- Insulating wall of a vacuum interrupter; it separates the two ends electrically and holds the vacuum for life.
- Datum: the bottle's seat, heights upward.
- Metal end caps, 1 mm sheet, 72 mm outside: their brims face each other at 13 and 152 mm. Each brim is flat from 60.3 mm diameter outward.
- Inside, a metal arc shield 56 mm in diameter stands from 50 to 94 mm, at the lower cap's voltage.
- Outside, the pole's housing leaves a bore of 80 mm.
- The caps are brazed on in a vacuum furnace.
- Across the open contacts: 15.5 kV system, 95 kV impulse.
- SF6 outside at up to 2.5 bar absolute.
- Quantity: 1,800 a year, nine per product.

Vacuum for life and a brazing furnace rule out plastics, so the wall is alumina: gas-tight, insulating and unharmed by the heat. The tube is pressed and fired. Firing shrinks it unevenly, so both ends are then ground flat, and metallised so that braze will wet them.

The 139 mm length fills the space between the caps. It leaves 58 mm of inner wall between the shield's rim and the upper cap, to hold off the 95 kV impulse.

Outside, 72 mm matches the caps and clears the housing by 4 mm. The 5 mm wall leaves 3 mm round the shield and keeps the joint on the flat of the brims. After the 0.5 mm chamfers, which protect the edges from chipping, 4 mm of width remains for the braze.

Pressure doesn't set the wall: 0.25 × 36 / 5 = 1.8 MPa of compression is little for alumina.

The part in CadQuery (millimetres):

```python
"""Bottle envelope. Alumina; its ground ends are metallised for the braze. z = 0 is its lower end, 13 mm above the bottle's seat."""

import cadquery as cq

ENVELOPE_D, ENVELOPE_WALL, ENVELOPE_L = 72, 5, 139

result = (
    cq.Workplane("XY")
    .circle(ENVELOPE_D / 2)
    .circle(ENVELOPE_D / 2 - ENVELOPE_WALL)
    .extrude(ENVELOPE_L)
    .edges("%CIRCLE")
    .chamfer(0.5)
)
```
